The top of a refrigerator's insulated box closes the foam space and carries the cooling unit. From its top face at the middle of the front edge (x right, y back), two 260 × 60 mm air ducts pass through at y = 440 and 676 mm, a 19 mm probe sleeve at (80, 36), and 10 mm cable conduits at (−254, 58) and (−254, 682). M4 screws from above hold the cooling deck at (±270, 91) and (±270, 759), an air partition at (±200, 71.5), a battery at (163, 32) and (287, 32), and a lock plate at (−290, 10), (−220, 10) and (0, 10). Tapped M5 plates lie beneath at x = ±326.5, y = 13.5, 43 and 72.5; the right one holds the top door hinge, pulled sideways with 37 N. Side panels stand at x = ±347.9 with front flanges ending at ±308, the back panel at y = 793.8, and a plastic strip 41.5 mm below. A 10 mm magnetic seal closes on the front, centred 33 mm down. Yearly need: 2,000.

Once the foam is in, nobody can reach the underside, so every thread has to be in place beforehand. Eleven 5 mm holes take flanged M4 weld nuts from below, and six 5.6 mm holes lie over the tapped hinge plates, which are welded on.

The sheet is 0.6 mm DC01, punched and folded. The foam below supports it under the cooling unit, and steel gives the door's magnet its hold. The front flange hangs 41.5 mm, down to the plastic strip, and covers the magnet's full width. It ends at x = ±307.7 mm, 0.3 mm short of the side panels' flanges. The other three flanges are 20 mm and lap the sides and back, where the foam bonds them.

The duct openings are 260.4 × 60.4 mm. A gap of 0.2 mm all round lets the roof drop over both ducts and leaves the rising foam little way out. The sheet is powder coated.

The model, in CadQuery:

```python
"""Roof. Its top face lies at z = 1855; x and y start at the middle of its front edge."""

import math

import cadquery as cq

WIDTH, DEPTH = 697, 795
BASE, ROOF = 145, 1855
SHEET, BEND, LAP = 0.6, 1, 20  # skin gauge, inside radius and laps
OPEN_W = 533
OPEN_H = 1544
BREAKER = 41.5
X, IX, MID = WIDTH / 2, OPEN_W / 2, (BASE + ROOF) / 2
FLOOR = MID - OPEN_H / 2
WALL = FLOOR - BASE
PORT = (80, 36)
SLEEVE_D = 19
DUCT_W = 260
DUCT_D = 60
DUCTS = (440, 676)
CONDUIT_D = 10
CONDUITS = [(-254, 58), (-254, 682)]
CLEAR = 5
M5_CLEAR = 5.6
PIVOT = (326.5, -43)
HINGE_PITCH = 29.5
DECK_Y = (100, 750)
BATTERY = (103, 46, 70)
BATTERY_AT = (225, 32)
PARTITION_Y = 82.5
SIDES = (-1, 1)
STRAP_T, EARS = 1, 9
HINGES = [(s * PIVOT[0], -PIVOT[1] + k * HINGE_PITCH) for s in SIDES for k in (-1, 0, 1)]
BATTERY_EAR = BATTERY[0] / 2 + 0.5 + STRAP_T + EARS
SCREWS = {
    "ledge": [(x, 10) for x in (-290, -220, 0)],
    "partition": [(s * 200, PARTITION_Y - 11) for s in SIDES],
    "deck": [(s * 270, y) for s in SIDES for y in (DECK_Y[0] - EARS, DECK_Y[1] + EARS)],
    "battery": [(BATTERY_AT[0] + s * BATTERY_EAR, BATTERY_AT[1]) for s in SIDES],
}


def flange(edge, outward, height, length):
    """A flange folded down from the sheet, centred on a point of its outside edge."""
    i, j = outward
    back = BEND + SHEET
    tip = SHEET - height
    c = math.sqrt(0.5)
    plane = cq.Plane(origin=(*edge, ROOF - SHEET), xDir=(i, j, 0), normal=(j, -i, 0))
    return (
        cq.Workplane(plane)
        .moveTo(-back, SHEET)
        .threePointArc((-back + back * c, -BEND + back * c), (0, -BEND))
        .lineTo(0, tip)
        .lineTo(-SHEET, tip)
        .lineTo(-SHEET, -BEND)
        .threePointArc((-back + BEND * c, -BEND + BEND * c), (-back, 0))
        .close()
        .extrude(length / 2, both=True)
    )


half_width, depth = X - SHEET, DEPTH - 2 * SHEET
flat_w, flat_d = 2 * (half_width - BEND - SHEET), depth - 2 * (BEND + SHEET)
front = IX + BREAKER - 0.3

roof = (
    cq.Workplane("XY", origin=(0, depth / 2, ROOF - SHEET))
    .box(flat_w, flat_d, SHEET, centered=(True, True, False))
    .union(flange((-half_width, depth / 2), (-1, 0), LAP, flat_d))
    .union(flange((half_width, depth / 2), (1, 0), LAP, flat_d))
    .union(flange((0, depth), (0, 1), LAP, flat_w))
    .union(flange((0, 0), (0, -1), WALL - BREAKER, 2 * front))
)

result = (
    roof.copyWorkplane(cq.Workplane("XY", origin=(0, 0, ROOF)))
    .pushPoints([(0, y) for y in DUCTS])
    .rect(DUCT_W + 0.4, DUCT_D + 0.4)
    .cutBlind(-2)
    .pushPoints([PORT])
    .hole(SLEEVE_D + 0.4, 12)
    .pushPoints(CONDUITS)
    .hole(CONDUIT_D + 0.2, 12)
    .pushPoints(HINGES)
    .hole(M5_CLEAR, 12)
    .pushPoints([at for places in SCREWS.values() for at in places])
    .hole(CLEAR, 12)
)
```
